- Needed: a cover over the linear guide of a spot welding gun, against spatter and dust that fall from above.
- It rests on the flat tops of two upright webs, each 8 mm thick, whose outer faces are 125 mm apart.
- Each web has three M4 threads at 74 mm pitch. The two rows are 117 mm apart.
- The webs' flat tops end about 8 mm ahead of the first threads.
- The guide's rails run from 27 mm ahead of the first threads to 85 mm behind the last.
- Moving screw heads pass 4 mm below the webs' tops.
- Behind the last threads the frame rises. A cover wider than 125 mm must end within 18 mm of them.
- Fitters want to see the guide without taking anything off.
- No load but a hand or a dropped tool. 300 a year.

Fitters want to look through it and may drop a tool on it, so the cover is clear polycarbonate, which does not shatter as acrylic would. With 4 mm of room below and flat seats, a plain sheet is enough: 3 mm thick, routed to shape, with no bends and no tool to pay for.

It measures 136 × 262 mm. The full width carries it 5.5 mm past the webs on each side, so what runs off the edge falls outside the guide. In length it runs from 28 mm ahead of the first screws to 86 mm behind the last, 1 mm past the rails at each end. A sheet that ended 13 mm beyond the outer screws would clear the rising frame at full width, but leave 14 mm of the rails in front and 72 mm behind open to what falls from above. So from 13 mm behind the last screws it is only 120 mm wide, and runs on between the rising sides of the frame with 2.5 mm to spare on each side. What runs off its edges there drops through these gaps onto the webs, which are lower here, and not onto the rails.

This tail stands free behind the webs' flat tops. Its own weight bends it by less than 0.1 mm, so it keeps clear of the moving screw heads. A hand that presses on its end with 50 N, with the gun at rest, bends it by up to 17 mm. It springs back, as the stress is 24 MPa and polycarbonate yields at about 60 MPa.

Six 4.5 mm holes on 117 × 74 mm take M4 screws with some play. The corners have a 5 mm radius, for the hands that reach in here. The two inner corners, where the width steps, have 2.5 mm, so that no crack starts there. The screws must go in dry, because liquid thread locker crazes polycarbonate. A polyamide patch on their threads keeps them from working loose.

The model, in CadQuery:

```python
"""Shield. Keeps falling spatter and dust out of the guide; what flies in from the front is left to the metal scrapers on the guide's blocks."""

import cadquery as cq

CLEAR = {4: 4.5, 5: 5.5, 6: 6.6, 8: 9, 10: 11, 12: 13.5}
PLATE_GAP = 125
INNER = PLATE_GAP / 2
CARRIER_T = 8
SHIELD_T = 3
SHIELD_W = 136
TAIL_W = 120  # between the rising sides of the frame
STEP_R = 2.5
SHIELD_PITCH = 74
# Along y from the middle screws; the gun's front is at -y
SHIELD_FRONT, SHIELD_STEP, SHIELD_REAR = -SHIELD_PITCH - 28, SHIELD_PITCH + 13, SHIELD_PITCH + 86
SHIELD_SCREW_X = INNER - CARRIER_T / 2

tail = cq.Workplane("XY").box(TAIL_W, SHIELD_REAR, SHIELD_T, centered=(True, False, False))

shield = (
    cq.Workplane("XY", origin=(0, SHIELD_FRONT, 0))
    .box(SHIELD_W, SHIELD_STEP - SHIELD_FRONT, SHIELD_T, centered=(True, False, False))
    .union(tail)
    .edges("|Z and (not (<X or >X or >Y))")
    .fillet(STEP_R)  # the inner corners
    .edges("|Z and (<X or >X or >Y)")
    .fillet(5)
    .faces(">Z")
    .workplane(origin=(0, 0, 0))
    .rarray(2 * SHIELD_SCREW_X, SHIELD_PITCH, 2, 3)
    .hole(CLEAR[4])
)

result = shield
```
